- Ends the turn of a robot's first axis: it hangs under the turning part and runs against two fixed buffers.
- Datum: the axis, and the flat face that it hangs from.
- That face has an M12 thread, 21 mm deep, at radius 136, and a 10 mm dowel at radius 121 that stands out 15 mm.
- The buffers, 30 mm across and 12 mm high, sit on both sides of a 12 mm thick post, on the side opposite to the dog's zero position. Their centres are at radius 130, 22 mm below the face.
- Contact wanted at 166° each way, flat on the buffer.
- Under the dog's path the fixed base lies 41 mm below the face.
- The reducer's case, 222 mm across and centred on the axis, hangs 33 mm below the face. At 156 mm from the axis the post widens into its block.
- Peak torque 1,225 N m, so 9.4 kN at the buffer; now and then a hit at full speed, in which the post bends at 20 to 30 kN and is replaced.
- Coolant mist. 300 a year.

For the buffer to be pressed evenly, each flank has to lie parallel to it on contact. At 166° the dog is 14° short of the post, so its flanks lean 14° from the radius line. Set back for half the post and the buffer's height, that gives a wedge 19 mm wide at radius 113 and 37 mm at radius 149.

It is 34 mm high. That covers all but the lowest 3 mm of the buffer and leaves 7 mm over the base.

One M12 with a sunk head clamps it, with 22 mm of steel under the head. If the dog pivots on that screw, the dowel takes at most 9.4 × 6 / 15 = 3.8 kN, or 48 MPa in shear.

In a hit at full speed, at 30 kN, the dowel takes at most 12 kN, or 153 MPa, which a hardened pin bears. The hit also tips the dog and pulls at the screw with 30 × 22 / 15 = 44 kN; class 12.9, tightened to about 70 kN, holds that. But the buffer pushes square to the leaning flank, so the screw's share of the side load is up to 30 × (130 − 121 × cos 14°) / 15 = 25 kN. That is more than its grip of about 10 kN, so the dog can turn on the dowel by up to 3°, until the screw bears in its hole, and then no longer lies flat on the buffer. With 7 mm over the base, neither a key nor a new screw gets in from below. After such a hit the turning part has to be lifted off the base, the dog set straight and its screw renewed.

C45 flat bar, milled in two set-ups, needs no tooling and takes the knocks. Zinc plating keeps off rust.

CAD program (CadQuery, mm):

```python
"""J1 stop dog, drawn upside down: z = 0 is the face that it hangs from, z runs down from there, and the robot's first axis is the z axis."""

import math
import cadquery as cq

J1_RANGE = 165
OVERRUN = 2  # past the end of the range; the dog meets its buffer halfway
SLIP = 0.03
CLEAR = {3: 3.4, 4: 4.5, 5: 5.5, 6: 6.6, 8: 9, 10: 11, 12: 13.5}
SINK = {3: 6, 4: 8, 5: 10, 6: 11, 8: 14, 10: 18, 12: 20}
DRILL_POINT = 140


def reamed(d, depth):
    """The cutter for a blind reamed hole, up from z = 0 on the z axis."""
    drill = round(d - 0.2, 1)
    drill_depth = depth + 1
    tip = drill_depth + drill / 2 / math.tan(math.radians(DRILL_POINT / 2))
    return (
        cq.Workplane("XZ")
        .polyline([(0, 0), (d / 2, 0), (d / 2, depth), (drill / 2, depth), (drill / 2, drill_depth), (0, tip)])
        .close()
        .revolve(360, (0, 0), (0, 1))
    )


J1_BUFFER = (30, 12, 8, 5.5)
DOG_PIN = (10, 30)
BOX_END = -203
DOG = (113, 149, 34)
STOP = (BOX_END, -156, -114, 62, 12, 32, 6)  # J1 stop block: back, shoulder, nose, width, nose width, height, fillet
DOG_DOWEL = reamed(DOG_PIN[0] + SLIP, DOG_PIN[1] / 2 + 1).translate((121, 0, 0))


def dog_outline():
    """A wedge: each flank lies flat on its buffer halfway through the overrun."""
    left = math.radians(180 - J1_RANGE - OVERRUN / 2)
    flank = [(x, (x * math.sin(left) - STOP[4] / 2 - J1_BUFFER[1]) / math.cos(left)) for x in DOG[:2]]
    return [*((x, -y) for x, y in flank), *flank[::-1]]


dog = (
    cq.Workplane("XY")
    .polyline(dog_outline())
    .close()
    .extrude(DOG[2])
    .edges("|Z")
    .fillet(2)
    .faces(">Z")
    .workplane(origin=(136, 0, DOG[2]))
    .cboreHole(CLEAR[12], SINK[12], 12)
    .cut(DOG_DOWEL)
)

result = dog
```
